In the round base of a small robot arm, a servo of about half a kilogram hangs on a 4 mm plate below the base's deck. Two spacers must hold the plate 26 mm from the deck, parallel to it, so that a toothed belt runs true. An M5 screw passes through each spacer and through a slot in the plate, 5.5 mm wide and 8.5 mm long, that lets the belt be tensioned. The spacers stand 56 mm from the base's axis, and the drum's inner wall is at 66 mm. The inside is dry. The year's need is 40.

The screw's clamping force holds the servo against the belt, so the spacer is a plain sleeve loaded in compression.

The bore is 5.5 mm for the M5 screw. The outside is 12 mm: it bears on both sides of the slot at either end of its travel, and leaves 4 mm to the drum's wall. The ring's area is 89 mm², so a screw tightened to about 5 kN presses it with 56 MPa, which 6061-T6 takes easily.

Length matters, and so do parallel ends. Both sleeves are turned and drilled from bar and faced to 26 mm in the same set-up, so a pair matches and the plate stays parallel to the deck along the line through both. Across that line only the end faces hold it: 0.02 mm out of parallel over their 11.2 mm tilts the plate by 0.1°, so each sleeve's ends must be parallel within 0.02 mm. The outer edges have 0.4 mm chamfers, so no burr there can tilt the plate. The bore's edges lie in the same end faces, and a burr from the drill or the parting tool would tilt it just as well, so they have 0.3 mm chamfers.

The part in build123d (millimetres):

```python
"""J1 pillar."""

import math
from build123d import *

CLEAR = {2: 2.4, 2.5: 2.9, 3: 3.4, 4: 4.5, 5: 5.5, 6: 6.6, 8: 9, 10: 11}
J1_PILLAR = 26


def outline(points, plane=Plane.XY):
    """A polygon; a third number rounds that corner."""
    turns = []
    for before, (x, y, *radius), after in zip(points[-1:] + points[:-1], points, points[1:] + points[:1]):
        here = Vector(x, y)
        a, b = (Vector(*before[:2]) - here).normalized(), (Vector(*after[:2]) - here).normalized()
        half = math.radians(a.get_angle(b)) / 2
        r = radius[0] if radius else 0
        turns.append([here + a * (r / math.tan(half)), here + (a + b).normalized() * (r / math.sin(half) - r), here + b * (r / math.tan(half))] if r else [here])
    edges = [Edge.make_three_point_arc(*turn) for turn in turns if len(turn) == 3]
    edges += [Edge.make_line(p[-1], q[0]) for p, q in zip(turns, turns[1:] + turns[:1])]
    face = Face(Wire(edges))
    return plane * (face if face.normal_at().Z > 0 else -face)


def profile(points):
    """Half section (r, z) of a turned piece; a third number chamfers that corner."""
    broken = []
    for before, (r, z, *size), after in zip(points[-1:] + points[:-1], points, points[1:] + points[:1]):
        for other in (before, after) if size else ():
            step = size[0] / math.dist((r, z), other[:2])
            broken.append((r + (other[0] - r) * step, z + (other[1] - z) * step))
        broken += [] if size else [(r, z)]
    return outline(broken, Plane.XZ)


d = 12
bore = CLEAR[5]
length = J1_PILLAR

with BuildPart() as tube:
    revolve(profile([(bore / 2, 0, 0.3), (d / 2, 0, 0.4), (d / 2, length, 0.4), (bore / 2, length, 0.3)]), Axis.Z)

result = tube.part
```
